In the tailstock of a welding positioner, a handwheel turns a steel M24 x 3 screw that pushes a spindle toward the work or draws it back. This part is the fixed nut in which the screw runs.

- It sits against the spindle side of a steel yoke 20 mm thick. The yoke has a 25 mm hole for the screw and two 9 mm holes, 24 mm to either side of it.
- The feed force is 3.5 kN. Pushing the spindle out presses the nut against the yoke.
- With the spindle fully back, its end cap comes within 41.7 mm of the yoke.
- Four M6 screws in that cap, with 10 mm heads that stand 6 mm proud of it, must be reached past the nut. As they are tightened, they lie 26 mm to either side of the line through the yoke's holes. In use they turn with the spindle.
- It is turned by hand at each loading, with little lubrication.
- One per station, 50 a year.

A steel screw in a steel nut would gall with so little grease, so the nut is phosphor bronze. It is sawn from drawn flat bar, drilled and tapped. The outside needs no machining.

The block is 70 x 36 x 30 mm. Its 30 mm of thickness gives ten turns of thread. These offer about 1,140 mm², so 3.5 kN presses with 3 MPa, low enough for slow movement by hand. It leaves 11.7 mm to the spindle's cap, and 5.7 mm to the heads of the cap's screws, which pass in front of the nut as the spindle turns.

The width of 36 mm is set by the cap screws. Their heads begin 21 mm from the line of the yoke's holes, and the nut ends at 18 mm, so head and driver pass beside it. That still leaves 6 mm of wall next to the M24 thread.

Two blind M8 threads, 17 mm deep, take screws through the yoke. They keep the nut from turning, and take the feed force only when the spindle is drawn back. Pushing goes straight into the yoke.

The model, in CadQuery:

```python
"""Feed nut. Its face on z = 30 lies against the yoke; the one on z = 0 looks toward the spindle."""

import math
import cadquery as cq

FEED_YOKE = (370, 80, 20)
FEED_M = 24
FEED_NUT = (70, 36, 30)

SCREW_POINTS = [(-24, 0), (24, 0)]
SCREW_M = 8
SCREW_PITCH = 1.25
SCREW_LENGTH = 35
SCREW_GRIP = FEED_YOKE[2]  # from the joint face to the underside of the head

thread_depth = math.ceil(SCREW_LENGTH - SCREW_GRIP + 1.5 * SCREW_PITCH)

nut = (
    cq.Workplane("XY")
    .box(*FEED_NUT, centered=(True, True, False))
    .faces(">Z")
    .workplane(origin=(0, 0, FEED_NUT[2]))
    .hole(FEED_M)
)

# Tapped holes below the joint face, blind with the core hole running on
nut = (
    nut.faces(">Z")
    .workplane(origin=(0, 0, FEED_NUT[2]))
    .pushPoints(SCREW_POINTS)
    .hole(SCREW_M, thread_depth)
    .faces(">Z")
    .workplane(origin=(0, 0, FEED_NUT[2]))
    .pushPoints(SCREW_POINTS)
    .hole(SCREW_M - SCREW_PITCH, thread_depth + 2 * SCREW_PITCH)
)

result = nut
```
